Wires pass through the middle of a robot joint, and need a smooth wall between them and a motor shaft spinning at 2,420 rpm. This wall turns with the joint's output plate, up to 270° each way, while the wires twist inside it. Heights count from the outer face of the plate's hub, whose bore is 26 mm and 8 mm long. The motor shaft's 29 mm bore surrounds the tube from 88.5 to 120.3 mm. A 25 mm bearing sits at 120.9 to 124.9 mm and steadies the free end, and a position sensor's ring, also of 25 mm bore, at 124.9 to 129.8 mm. The cable plugs need a 17 mm hole. We build 3,000 of these joints a year.

The 25 mm bearing fixes the outside, and the plugs the least bore. Between them I choose a 22 mm bore and a 1.5 mm wall, which gives the wires more room than the plugs need and leaves 2 mm to the spinning shaft. The tube carries no load but the wires' pull and the sensor ring, so 6061-T6 does, turned in one piece 131.3 mm long.

The thick end is pressed into the plate with 0.02 mm of interference on the radius. It then tapers by half a millimetre, so the long part slides through the plate freely and only the last 8 mm grip. The sensor's ring stands on the bearing, which sets its height, so a 30 mm flange, 1.5 mm thick, need only stop the tube with its free end level with the ring's top. The wires bend and twist over the mouth at the flange, so its inner edge is rounded to 2.5 mm.

CAD program (CadQuery, mm):

```python
"""Large cable tube. The wires leave it over a bell mouth at its lower end.

The outer face of the plate's hub, from which the brief counts heights, lies at z = -97.8.
"""

import cadquery as cq

PRESS = 0.02
BEARING_FIT = 0.005  # on the radius: play of the tube in its bearing and in the sensor's ring
BOARD_T, LOWER_POST = 1.6, 15
MAGNET_T = 1
HUB_H = 3.5
ENCODER_Z = LOWER_POST
BELL_R = 2.5

SEAM_GAP = 0.5
BEARING_SPRING_H = 1.5
BOSS_L = 3

tube, tube_bore, sensor_gap = 12.5, 11, 1.2
out, flange, band, screw = 104.8, 10, 11, 5
gear_l, cover_t, deck_t, motor_l = 32, 6, 9, 38

# the heights that follow from the stack
foot = flange - out
mouth = foot + band
face = mouth - SEAM_GAP
race = face + screw + 1
back = race + gear_l
coil = back + cover_t + 1.5
ceiling = coil + motor_l + 1.5
deck = ceiling + deck_t
front_z = face - 4


def tube_seat():
    """Radius, lower and upper end of the bore into which the cable tube is pressed."""
    return tube + 0.5, foot - BOSS_L, front_z - BEARING_SPRING_H


def output_ring_z():
    return deck + ENCODER_Z + BOARD_T + sensor_gap


seat, low, floor = tube_seat()
top = output_ring_z() + MAGNET_T + HUB_H

result = (
    cq.Workplane("XZ")
    .polyline([
        (tube_bore, low - 1.5),
        (seat + 2, low - 1.5),
        (seat + 2, low),
        (seat + PRESS, low),
        (seat + PRESS, floor),
        (tube - BEARING_FIT, floor + 2),
        (tube - BEARING_FIT, top),
        (tube_bore, top),
    ])
    .close()
    .revolve(360, (0, 0, 0), (0, 1, 0))
    .faces(">Z").edges().chamfer(0.3)
    .faces("<Z").edges(cq.selectors.RadiusNthSelector(0)).fillet(BELL_R)
)
```
